Measured from its point, this disposable 50 µL pipette tip is 58 mm long and hangs at 51.6 mm on a flat deck, in a hole that narrows from 6.4 to 5.8 mm within the first 0.5 mm and widens to 6.3 mm at 15 mm down, with neighbours at 9 mm pitch. A robot pushes in a steel cone, 6.0 mm across at its end, chamfered 0.5 mm and widening 0.07 mm per mm, until it feels 10 to 20 N (usually 14 N) about 5 mm below the rim, give or take 1 mm; the tip must then seal, resist a 4 N pull and come off when a tube pushes on its rim with at most 20 N. It handles water-based samples at 4 to 40 °C without wetting the cone, stays under 3 mm across over its lowest 30 mm, and conducts with 30 kΩ or less from socket to point; 48 million are needed a year.

Sealing on a cone that stops by force calls for a socket that stretches easily. A narrow bead, 6.23 mm across and 1.1 mm below the rim, does this. At 14 N and a friction of 0.2, a bead 0.04 mm off size shifts the cone by 0.57 mm but hardly alters the grip. A ledge 5.6 mm down stops overtravel.

Medical polypropylene with 20% conductive carbon black, at 50 Ω·cm or less, gives about 15 kΩ through the 0.25 to 0.3 mm walls of nose and barrel. These hold 65 µL, so 50 µL stays well below the cone.

The 5.5 mm neck leaves 0.3 mm of play in the hole, and the 7.45 mm shoulder rests on the deck. The barrel is 2.45 mm across at 30 mm up.

For injection moulding, inside and outside widen towards the collar. Only the bead is undercut, by 1.4%, and the tip is pushed off the core pin over it.

The model, in build123d:

```python
"""Tip."""

from math import radians, tan
from build123d import *

TIP_L = 58
COLLAR_D, COLLAR_H, COLLAR_DRAFT = 7.9, 6.4, 2
BARREL_D = 2.1
BARREL_DRAFT = 0.5  # the least that leaves the mould, on a barrel that is almost parallel
NOSE_D, NOSE_L, STEP_TOP = 1.4, 8.5, 10
POINT_D = 0.85
MOUTH_D, RIM_EDGE = 6.4, 0.15
NECK_D, NECK_END_D, NECK_R = 5.5, 5.3, 0.3
FUNNEL_TOP, FUNNEL_END = 40.5, 36
NECK_WALL, BARREL_WALL, NOSE_WALL = 0.5, 0.3, 0.3
ORIFICE_D = 0.35
SHOULDER = TIP_L - COLLAR_H
CONE_D, CONE_TAPER = 6, 0.07  # the cone at its end, which is chamfered 0.5; assumed, to be gauged on the robot
SEAT_DEPTH, LEDGE_DEPTH = 5, 5.6
BEAD_DEPTH, BEAD_R = 1.1, 0.35  # near the rim, where the collar gives most
BEAD_PRESS = 0.04
BEAD_D = CONE_D + CONE_TAPER * (SEAT_DEPTH - BEAD_DEPTH) - BEAD_PRESS
DRAFT = 1


def lean(height, angle=DRAFT):
    """How far a drafted face leans over a height."""
    return height * tan(radians(angle))


def tip_skin():
    """The outside as (radius, height), from the point up to the rim."""
    return [(d / 2, z) for d, z in (
        (POINT_D, 0),
        (NOSE_D, NOSE_L),
        (BARREL_D, STEP_TOP),
        (BARREL_D + 2 * lean(FUNNEL_END - STEP_TOP, BARREL_DRAFT), FUNNEL_END),
        (NECK_END_D, FUNNEL_TOP),
        (NECK_D, SHOULDER),
        (COLLAR_D - 2 * lean(COLLAR_H, COLLAR_DRAFT), SHOULDER),
        (COLLAR_D, TIP_L - RIM_EDGE),
        (COLLAR_D - 2 * RIM_EDGE, TIP_L))]


def tip_bore():
    """The bore as (radius, height), from the orifice up to the mouth."""
    return [(d / 2, z) for d, z in (
        (ORIFICE_D, 0),
        (NOSE_D - 2 * NOSE_WALL, NOSE_L),
        (BARREL_D - 2 * BARREL_WALL, STEP_TOP + BARREL_WALL),
        (BARREL_D + 2 * lean(FUNNEL_END - STEP_TOP, BARREL_DRAFT) - 2 * BARREL_WALL, FUNNEL_END + BARREL_WALL),
        (NECK_END_D - 2 * NECK_WALL, FUNNEL_TOP + BARREL_WALL),
        (NECK_D - 2 * NECK_WALL, TIP_L - LEDGE_DEPTH),
        (MOUTH_D - CONE_TAPER * LEDGE_DEPTH, TIP_L - LEDGE_DEPTH),
        (MOUTH_D, TIP_L))]


with BuildPart() as tip:
    with BuildSketch(Plane.XZ) as section:
        Polygon(*tip_skin(), *reversed(tip_bore()), align=None)
        fillet(section.vertices().sort_by_distance((NECK_D / 2, SHOULDER))[0], NECK_R)
        with Locations((BEAD_D / 2 + BEAD_R, TIP_L - BEAD_DEPTH)):
            Circle(BEAD_R)
    revolve(axis=Axis.Z)

result = tip.part
```
